- Job: close the wire channel under a quadcopter's front right arm, and stand the aircraft on the ground at that corner.
- Datum: the arm's fold axis is z, its hinge underside z = 0, the beam runs along +x at y 5.5.
- Arm: the channel leaves the hinge at 30° and bends into the beam. It starts 3.6 mm from the fold axis and is 4 mm wide inside up to the bend; along the beam it is 8.8 mm wide inside. The underside drops from z 0 to −3.7 between x 23.5 and 30.
- Motor cup: centred at (84.3, 5.5), 8.65 mm inner radius, with the motor's floor at z 2.1. Three 0.9 mm wires enter it from the beam. Two motor screw heads, 3.2 mm across, hang from the floor down to z 0.8, at y 1 and 10.
- Screw bosses for 1.7 mm thread-forming screws, heads 3.2 mm, end at z −1.5, at x 34 and 68.6 on the beam's middle.
- Ground: z −34.3.
- Load: 5.2 N upward at the foot in a hard landing.
- Quantity: 100,000 a year.

One ABS moulding does both jobs: a 1 mm plate that follows the arm's underside with about 0.1 mm of play, and a leg 30.6 mm long.

The landing load shouldn't pass through two small screws and a thin plate. So a collar stands on the plate inside the motor cup and ends 0.1 mm under the motor's floor. When the foot hits, the plate gives that tenth and the collar pushes straight on the floor. Two ribs, 2.4 mm high, run across the plate over the leg and spread its load to the collar. The collar has a 5.2 mm gap toward the beam for the wires.

The leg tapers from 7.4 x 7.8 mm to 3 x 5.4 mm, which also draws it from the mould. It is hollow for the upper 24 mm with 1.1 mm walls, so that it stays light and doesn't sink on the outside there. The last 6.7 mm is too slim for a core and stays solid, up to 4 x 5.9 mm thick; it may sink a little, which a foot can bear. The screw heads lie in wells, whose ends meet the arm's bosses.

CAD program (CadQuery, mm):

```python
"""Front right cover."""

import math
import cadquery as cq

WALL = 1.2  # shells
THIN = 1.1  # arms, deck and small housings
RIB = 1.0
SCREW_HEAD_H = 1.4
CLEAR = 1.9
WELL = 3.7

# The front right arm. In its own frame the pivot is the origin, the root lies on z = 0 and the beam runs along x.
REACH = 84.3  # pivot to motor, along the beam
OFFSET = 5.5  # pivot to motor, across: the dog-leg
NECK = 30  # angle of the dog-leg
WIDTH = 11
DROP = 3.7  # how far the beam hangs below the root
STEP = (23.5, 30)  # where it deepens
FOOT = (3.7, 30.6, (7.4, 7.8), (3, 5.4))  # leg: offset from the motor, length, (along, across) at the top and at the tip

NECK_HALF = 4.4
KNEE_R = 7
ARM_DRAFT = 1.5
CUP_R, CUP_H, CUP_DEPTH = 9.75, 9.6, 2.6
COVER_T, COVER_PLAY, COLLAR_T, FOOT_RIBS = 1.0, 0.1, 1.05, (3.5, 2.6)  # wire covers; the ribs over the leg: place and height
CHANNEL_START, NECK_WALL = 3.6, 1.3  # the neck's walls are so much thicker
COVER_SEAT = SCREW_HEAD_H - 0.2  # how deep the cover's screws lie
COVER_INSET = THIN + COVER_PLAY + 0.03


def polar(r, degrees, about=(0, 0)):
    return (about[0] + r * math.cos(math.radians(degrees)), about[1] + r * math.sin(math.radians(degrees)))


def lean(height, degrees):
    return abs(height) * math.tan(math.radians(degrees))


def between(a, b, f):
    return tuple(p + (q - p) * f for p, q in zip(a, b))


def eased_rectangle(w, h, x, y, z, ease):
    """A closed wire, level at z. Each corner is eased over so many mm."""
    points = [cq.Vector(x + i * w / 2, y + j * h / 2, z) for i, j in ((-1, -1), (1, -1), (1, 1), (-1, 1))]
    edges = []
    for k, corner in enumerate(points):
        before, after = points[k - 1], points[(k + 1) % 4]
        start = corner + (before - corner).normalized() * ease
        end = corner + (after - corner).normalized() * ease
        edges.append(cq.Edge.makeBezier([start, corner, end]))
        edges.append(cq.Edge.makeLine(end, after + (corner - after).normalized() * ease))
    return cq.Wire.assembleEdges(edges)


def arm_stations(start, slim):
    """Along the arm's middle: place, heading, half width and bottom."""
    a = math.radians(NECK)
    length = (OFFSET - KNEE_R * (1 - math.cos(a))) / math.sin(a)
    centre = polar(KNEE_R, NECK - 90, polar(length, NECK))
    neck_half, half = NECK_HALF - slim, WIDTH / 2
    out = [(polar(start, NECK), NECK, neck_half, 0)]
    for k in range(5):
        heading = NECK * (1 - k / 4)
        out.append((polar(KNEE_R, heading + 90, centre), heading, neck_half + (half - neck_half) * k / 5, 0))
    beam = [(centre[0] + 2.5, 0), (STEP[0], 0), (STEP[1], -DROP), (REACH - 6.4, -DROP)]
    return out + [((x, OFFSET), 0, half, z) for x, z in beam]


def foot_loft(depth, top, length):
    out, full, upper, tip = FOOT
    wires = []
    for z in (top, -DROP - length):
        w, h = between(upper, tip, (-DROP - z) / full)
        wires.append(eased_rectangle(w - 2 * depth, h - 2 * depth, REACH + out, OFFSET, z, 1.2 - 0.6 * depth))
    return cq.Workplane(obj=cq.Solid.makeLoft(wires, True))


def cover_plate():
    """A layer that follows the arm's underside."""
    wires = []
    for at, heading, half, z in arm_stations(CHANNEL_START + COVER_INSET - THIN, NECK_WALL):
        v = half - COVER_INSET
        section = [(v, z), (v, z + COVER_T), (-v, z + COVER_T), (-v, z)]
        wires.append(cq.Wire.makePolygon([cq.Vector(*polar(s, heading + 90, at), h) for s, h in section], close=True))
    disc = cq.Workplane("XY", origin=(REACH, OFFSET, -DROP)).circle(CUP_R - COVER_INSET).extrude(COVER_T)
    return cq.Workplane(obj=cq.Solid.makeLoft(wires, True)).union(disc)


def right_cover():
    """Closes the wire channel and the cup from below, and carries the leg."""
    bottom = -DROP
    low = bottom + COVER_T - 0.2
    high = CUP_H - CUP_DEPTH - DROP - WALL - 0.1
    r = CUP_R - COVER_INSET - 0.03

    # a collar in the cup and two ribs carry the leg's load up to the motor's seat; the wires pass through its gap
    height = high - low
    bore_r = r - COLLAR_T - 0.2
    collar = cq.Workplane(obj=cq.Solid.makeCone(r, r - lean(height, ARM_DRAFT), height, cq.Vector(REACH, OFFSET, low)))
    bore = cq.Solid.makeCone(bore_r, bore_r + lean(height + 0.2, 0.6), height + 0.2, cq.Vector(REACH, OFFSET, low - 0.1))
    gap = cq.Workplane("XY", origin=(REACH - r, OFFSET, low - 0.1)).rect(6, 5.2).extrude(height + 0.2, taper=-0.6)
    collar = collar.cut(cq.Workplane(obj=bore)).cut(gap)

    y, rib_h = FOOT_RIBS
    half = math.sqrt((r - COLLAR_T) ** 2 - (y - RIB) ** 2)
    spread = 2 * lean(rib_h, 0.6)
    ribs = (
        cq.Workplane("XY", origin=(REACH, OFFSET, low))
        .pushPoints([(0, y), (0, -y)])
        .rect(2 * half + spread, RIB + spread)
        .extrude(rib_h, taper=0.6)
    )

    # screw wells
    screws = [(x, OFFSET) for x in (STEP[1] + 4, REACH - CUP_R - 6)]
    bosses = (
        cq.Workplane("XY", origin=(0, 0, bottom + 0.5))
        .pushPoints(screws)
        .circle((WELL + 1.9) / 2)
        .extrude(COVER_SEAT + COVER_T - 0.5)
    )
    wells = cq.Workplane("XY", origin=(0, 0, bottom - 1)).pushPoints(screws).circle(WELL / 2).extrude(COVER_SEAT + 1)
    holes = cq.Workplane("XY", origin=(0, 0, bottom)).pushPoints(screws).circle(CLEAR / 2).extrude(4)

    leg = foot_loft(0, bottom, FOOT[1])
    leg_hollow = foot_loft(THIN, COVER_T + 0.5 - DROP, FOOT[1] * 0.78)

    return (
        cover_plate()
        .union(collar)
        .union(ribs)
        .union(leg)
        .union(bosses)
        .cut(leg_hollow)
        .cut(wells)
        .cut(holes)
    )


result = right_cover()
```
